A safety switch on the front of a feed mixer senses whether the loading flap is shut. Spilt feed and pitchforks land on it, so it needs a cover.

Datum: the middle of the switch body's plunger end, on its mounting face.
- The body is 52 mm wide, 80 mm long and 42 mm high.
- One long side has two M4 threads, 9 mm deep, at 12 and 68 mm from the plunger end and 8 mm above the mounting face.
- The plunger leaves one end and the cable the other. Both ends must stay free.
- The switch's own fixing screws are reached from the top, so the cover must come off with a screwdriver.
- It gets knocks by hand tools, damp and ammonia.
- One per machine, 25 a year.

Knocks and ammonia would soon chip paint off a thin cover, so this is 2 mm stainless 304. It is laser-cut and folded twice into a channel as long as the body, 80 mm. The open ends leave the plunger and the cable free.

One flank reaches down to 1 mm above the mounting face and carries two 4.5 mm holes that meet the switch's M4 threads. The other is a 22 mm lip with 0.5 mm of play, which steadies the hood against a sideways knock. The roof stands 2 mm above the switch, so a light dent does not reach the housing. Two screws free the whole hood when the switch has to be set.

CAD program (FreeCAD, mm):

```python
"""Switch hood. Keeps spilt feed and pitchforks off the flap switch.

The origin lies on the mounting face, 30 mm before the plunger end of the switch's body, which is the brief's datum; y runs toward the cable, z away from the face.
"""

import math

import FreeCAD as App
import Part
from FreeCAD import Vector

CLEAR = {3: 3.4, 4: 4.5, 5: 5.5, 6: 6.6, 8: 9, 10: 11, 12: 13.5, 14: 15.5, 16: 17.5, 20: 22}  # ISO 273
SWITCH_NECK = 30
SWITCH_BODY = (52, 80, 42)
HOOD_T, HOOD_LAP, HOOD_SCREWS = 2, 22, ((42, 8), (98, 8))


def at(x, z):
    """A point of the hood's section."""
    return Vector(x, SWITCH_NECK, z)


def line(a, b):
    return Part.LineSegment(at(*a), at(*b)).toShape()


def bend(x, z, r, side):
    """A quarter circle about (x, z), from its side (-1 left, 1 right) to its top."""
    d = r * math.sqrt(0.5)
    return Part.Arc(at(x + side * r, z), at(x + side * d, z + d), at(x, z + r)).toShape()


w, length, h = SWITCH_BODY
top = h + HOOD_T
left, right = -w / 2 - 0.5, w / 2
r_in, r_out = HOOD_T, 2 * HOOD_T  # bend radii
x1, x2, z_bend = left + r_in, right - r_in, top - r_in  # bend centres

section = [
    line((left, top - HOOD_LAP), (left, z_bend)),
    bend(x1, z_bend, r_in, -1),
    line((x1, top), (x2, top)),
    bend(x2, z_bend, r_in, 1),
    line((right, z_bend), (right, 1)),
    line((right, 1), (right + HOOD_T, 1)),
    line((right + HOOD_T, 1), (right + HOOD_T, z_bend)),
    bend(x2, z_bend, r_out, 1),
    line((x2, top + HOOD_T), (x1, top + HOOD_T)),
    bend(x1, z_bend, r_out, -1),
    line((left - HOOD_T, z_bend), (left - HOOD_T, top - HOOD_LAP)),
    line((left - HOOD_T, top - HOOD_LAP), (left, top - HOOD_LAP)),
]
hood = Part.Face(Part.Wire(section)).extrude(Vector(0, length, 0))

for y, z in HOOD_SCREWS:
    hood = hood.cut(Part.makeCylinder(CLEAR[4] / 2, HOOD_T + 2, Vector(right - 1, y, z), Vector(1, 0, 0)))

result = hood
Part.show(result)
```
